- Narrows a laser's beam to 1.8 mm for fine lines. The user screws it in or takes it out by hand.
- It goes into a stainless sleeve, with an M5 x 0.5 thread 6 mm deep on the beam's axis. Behind the thread the sleeve's bore is 4.5.
- The sleeve's end is flush with a flat plate that has a 6.6 mm hole around it.
- From 1 mm in front of that plate, an insulating hood hangs 5 mm above the axis. Ahead there are more than 20 mm free.
- It must sit square and come out easily after months in place.
- Dry side of the chamber; no load but the fingers'.
- 200 a year.

Fingers need a head, and the hood limits it to a radius of 5 mm. I make it 9 mm in diameter, which clears the hood by 0.5, and 4 mm long.

The part is turned from free-cutting brass. Brass does not gall in a stainless thread, so it still comes out after months. The 1.8 mm bore runs on the thread's axis, right through.

The shank is 5 mm long, 1 mm short of the thread's depth, so the head's shoulder lands first and squares the part. Under the head a relief, 4.2 in diameter and 1.5 long, lets the shoulder sit flat without a thread run-out in the way. The remaining 3.5 mm, less the tip's chamfer, carry six full turns of thread, plenty for a finger-tight part. Chamfers at the tip and on the head's outer end help it start and spare the fingers.

The model, in CadQuery:

```python
"""Mode aperture. Stops the beam down for fine lines; it is changed or taken out by hand. The shoulder lies at z = 0."""

import cadquery as cq

LEAD_IN = 0.5
APERTURE_BORE, APERTURE_HEAD, APERTURE_M, APERTURE_L, APERTURE_RELIEF = 1.8, (9, 4), 5, 5, (4.2, 1.5)  # mode aperture, M5 x 0.5 in the front sleeve

aperture = (
    cq.Workplane("XY")
    .circle(APERTURE_HEAD[0] / 2)
    .extrude(-APERTURE_HEAD[1])
    .faces("<Z")
    .edges()
    .chamfer(LEAD_IN)
    .faces(">Z")
    .workplane()
    .circle(APERTURE_RELIEF[0] / 2)
    .extrude(APERTURE_RELIEF[1])
    .faces(">Z")
    .workplane()
    .circle(APERTURE_M / 2)
    .extrude(APERTURE_L - APERTURE_RELIEF[1])
    .faces(">Z")
    .edges()
    .chamfer(LEAD_IN)
    .faces(">Z")
    .workplane()
    .hole(APERTURE_BORE)
)

result = aperture
```
